We need the right-hand longitudinal member, seen from the front, of a spraying drone's frame. It joins the front and rear arm hinges and carries half the tank. Measure y aft from the aircraft's middle.

- Rear: a hinge casting grips it between flat faces 50.3 mm apart, with M6 bolts straight down at y 200.8 and 216.8. A cross beam's face stands at y 260.8.
- Front: it passes through a riser with a window 30.4 wide and 50.3 high, from y -325.8 to -265.8, with an M6 bolt at -281.8. A post stands on top at -208.8, also on an M6 bolt.
- Inside: round each of the four M6 bolts, an aluminium sleeve is glued in upright, 12 mm outside, 7 mm in the bore and 45.8 mm long. It is a part of its own.
- Top: two weighing cells, each on two M5 screws, at y -114 and -98, and at 116 and 132.
- Outboard face: a clip for the folded arms, on two 4.2 mm tapping screws at y 0, 12 above and below the middle. Their heads must not stand outside.

Rotor lift bends it with up to 420 N m at the foremost cell screw. It gets wet with pesticide.

The window and the casting's faces suit stock box tube, 50 high and 30 wide with 2 mm walls, so I saw and drill 6061-T6 and need no tool. In the casting it leaves 0.15 mm of glue line above and below. The tube runs from y -325.8, flush with the riser, to 225.8, which leaves 9 mm behind the last bolt and stays clear of the beam.

The worst section is at the foremost cell screw, where a 7 mm hole weakens the top wall: 420,000 N mm / 3,480 mm³ = 121 MPa, against a yield of about 275.

A 2 mm wall is too thin for an M5 thread, so the four cell holes are countersunk for flush rivet nuts. The M6 holes are 6.6 mm through both walls. The sleeves stand between these walls, 46 mm apart, and keep the bolts and the post from crushing them, so they go in before any M6 bolt is tightened. For the clip, the outer wall has 4.5 mm holes and the inner wall 9 mm ones: the screws go in from inboard, and their heads bear inside the tube. Anodising protects it from the spray.

CAD program (CadQuery, mm):

```python
"""Side rail R."""

from math import cos, radians, sin
import cadquery as cq

BOTH = (1, -1)
CLEAR = {3: 3.4, 4: 4.5, 5: 5.5, 6: 6.6}  # ISO 273 medium
ARM_ANGLE, ARM_LENGTH, HINGE_OFFSET = 39, 840, 38
FRONT_MOTOR_Y = -812
REAR_MOTOR_Y = 804
ARM_COS, ARM_SIN = cos(radians(ARM_ANGLE)), sin(radians(ARM_ANGLE))
FRONT_Y = FRONT_MOTOR_Y + ARM_LENGTH * ARM_SIN + HINGE_OFFSET * ARM_COS
REAR_Y = REAR_MOTOR_Y - ARM_LENGTH * ARM_SIN - HINGE_OFFSET * ARM_COS
BOX_W, BOX_H, BOX_WALL, BOX_R = 30, 50, 2, 2  # stock box tube
RAIL_IN = 43
LEG_OFF = 56
RAIL_FROM, RAIL_TO = FRONT_Y - 72, REAR_Y - 20
RAIL_BOLTS = [(-RAIL_IN, -45), (-RAIL_IN, -29)]
LEG_BOLTS = [(-RAIL_IN, 28), (-79, LEG_OFF)]
RIVET_NUTS = {4: (6, 8.7, 4.5), 5: (7, 9.8, 5.5)}  # hole, length as set, thread
POST_BOLT = RAIL_BOLTS[0]
CLIP_SCREW = 12
CELL_Y = (-152, 78)
CELL_SCREWS = (38, 54)


def box_tube(start, end):
    """A length of box tube along y."""
    plane = cq.Workplane("XZ", origin=(0, end, 0))
    outer = plane.rect(BOX_W, BOX_H).extrude(end - start).edges("|Y").fillet(BOX_R)
    inner = (
        plane.rect(BOX_W - 2 * BOX_WALL, BOX_H - 2 * BOX_WALL)
        .extrude(end - start)
        .edges("|Y")
        .fillet(0.3)
    )
    return outer.cut(inner)


top = cq.Workplane("XY", origin=(0, 0, BOX_H / 2))
right = cq.Workplane("YZ", origin=(BOX_W / 2, 0, 0))
left = cq.Workplane("ZY", origin=(-BOX_W / 2, 0, 0))

bolts = [(0, REAR_Y + b[1]) for b in RAIL_BOLTS] + [(0, FRONT_Y - b[1]) for b in (POST_BOLT, LEG_BOLTS[0])]
nuts = [(0, y + along) for y in CELL_Y for along in CELL_SCREWS]
nut_hole = RIVET_NUTS[5][0]

rail = box_tube(RAIL_FROM, RAIL_TO)
rail = rail.copyWorkplane(top).pushPoints(bolts).hole(CLEAR[6])

# the heads pass the inner wall
rail = rail.copyWorkplane(right).pushPoints([(0, CLIP_SCREW * s) for s in BOTH]).hole(4.5, BOX_WALL + 5)
rail = rail.copyWorkplane(left).pushPoints([(CLIP_SCREW * s, 0) for s in BOTH]).hole(9, BOX_WALL + 5)

# through one wall, for rivet nuts whose heads lie flush
rail = rail.copyWorkplane(top).pushPoints(nuts).cskHole(nut_hole, nut_hole + 1.2, 90, BOX_WALL + 3)

result = rail
```
